- A suction robot holds to a window through two turning discs. This part closes the gap between the fixed floor and one disc.
- Datum: glass at z = 0; radii from the disc's axis.
- Floor at z = 16 mm, with a ring groove between radii 48 and 50, open downward, its walls ending at z = 14.5.
- Disc's smooth face at z = 12.5, out to radius 57; it turns at 20 rpm, both ways.
- Inside is 3 kPa of suction; outside is free air.
- Drag no more than about 0.15 N m. The disc may tip slightly, so contact must follow it.
- Water, cleaner and fine dirt.
- 100,000 a year.

The seal has to press lightly and still follow a disc that tips, so it needs a long, soft lip. It is pressed in NBR rubber in one piece.

The foot is 1.8 mm wide and is bonded in the 2 mm groove. From there a lip 0.9 mm thick runs 5.3 mm outward and slopes down to radius 55.2. Its free edge is at z = 12.15, so the disc bends it by 0.35 mm. Over that length the bend costs only about 1 N all round.

The lip points outward so that free air lies on its back. Suction then presses it down: 3 kPa on the lip's 1,750 mm² is 5 N, of which about 2 N reaches the edge. The drag comes to roughly 0.1 N m, to be measured on wet discs.

The part in CadQuery (millimetres):

```python
"""Disc seal. Bonded in its groove. The long, flat lip presses with 1 N, and with 3 N under suction: 0.1 N m of drag.."""

import cadquery as cq

UNDERSIDE = 16
DISC_TOP = 12.5
SEAL_IN = 48
SEAL_OUT = 50
SEAL_FOOT = 1.6
SEAL_PRESSED = 0.35
SEAL_LIP, LIP_THICK = 55.2, 0.9

inner, outer, foot, tip = SEAL_IN + 0.1, SEAL_OUT - 0.1, UNDERSIDE - SEAL_FOOT, DISC_TOP - SEAL_PRESSED
seal = (
    cq.Workplane("XZ")
    .polyline([
        (inner, UNDERSIDE),
        (outer, UNDERSIDE),
        (outer, foot),
        (SEAL_LIP, tip + LIP_THICK),
        (SEAL_LIP, tip),
        (outer, foot - LIP_THICK),
        (inner, foot - LIP_THICK),
    ])
    .close()
    .revolve(360, (0, 0, 0), (0, 1, 0))
)

result = seal
```
